Needed: 200,000 a year of the part that links a tape deck's fast-forward key to its latch. Heights are above the reel axes, sideways sizes from the part's centreline.

- It moves 6.8 mm down. Stops: a guide wall at heights 77 to 80, slot 5.4 wide.
- Lower slot: 3.4 wide, at 41 to 44. Slots are 1.6 deep.
- Spring below it: 4.5 outside, 3.7 inside, from 44 to 60 at rest; 4.8 N when latched.
- Key socket: 7.92 × 1.2, gripping at 97 to 100.
- Latch bar, sprung to the left: its peg's nose rests 2.6 to the right. The peg's underside is at 65, and its top slopes at 45 degrees from 65.5 to 69.5.
- On the way down the part must push the bar 3.2 to 4.1 mm right, which frees any other key.
- At 6 mm down the peg must hold it, with the bar still 2 mm right to keep the motor on.

The latch sets the right-hand edge. A 45 degree ramp matches the peg's slope and ends 6.4 mm from the centreline, so it pushes the bar 3.8 mm: enough to free another key, and short of the bar's limit. Above the ramp a ledge at height 71 comes down to 65 after 6 mm, where the peg springs back over it. The waist behind is 4.6 mm out and holds the bar 2 mm aside. The ledge reaches 5.8 mm, so peg and ledge overlap by 1.2 mm.

The rest is a flat strip: a 3 mm tail through the spring, shoulders at 60 and 77, a 5 mm neck, and an 8 mm blade from 86.8 that the key grips and that stops the stroke.

All of it is one stamping in 1.2 mm galvanised steel, tumbled to remove burrs.

CAD program (OpenSCAD, mm):

```openscad
/* Forward slide. */

$fn = 96;

STEEL = 1.2;
STROKE = 6.8;
LATCHED = 6;
SLIDE_R = 0.3;
TAIL_END = 42;
SEAT_V = 44;
SPRING_L = 16;
PEG_V = 65;
GUIDE_V = 77;
FRAME_TOP = 80;
TANG_V = 100;
// from a slide's middle: the latch peg latched, letting go, and pushed furthest
WAIST = 4.6;
LIP = 5.8;
PEAK = 6.4;

// A key slide: a tail for its spring, a barb whose peak frees the other keys and whose lip the latch bar catches,
// a waist behind that lip, and a neck between its stops.
module slide_outline() {
    shoulder = SEAT_V + SPRING_L;
    neck = FRAME_TOP + STROKE;
    notch = PEG_V + LATCHED;
    barb = [[2.5, PEG_V + 0.5], [PEAK, PEG_V + 4.5], [LIP, notch], [WAIST, notch], [WAIST, GUIDE_V]];
    polygon(concat(
        [[-1.5, TAIL_END], [1.5, TAIL_END], [1.5, shoulder], [2.5, shoulder]],
        barb,
        [[2.5, GUIDE_V], [2.5, neck], [4, neck], [4, TANG_V], [-4, TANG_V], [-4, neck], [-2.5, neck],
         [-2.5, GUIDE_V], [-4.5, GUIDE_V], [-4.5, shoulder], [-1.5, shoulder]]
    ));
}

module slide() {
    linear_extrude(STEEL)
        offset(r = -SLIDE_R)
            offset(r = 2 * SLIDE_R)
                offset(delta = -SLIDE_R)
                    slide_outline();
}

slide();
```
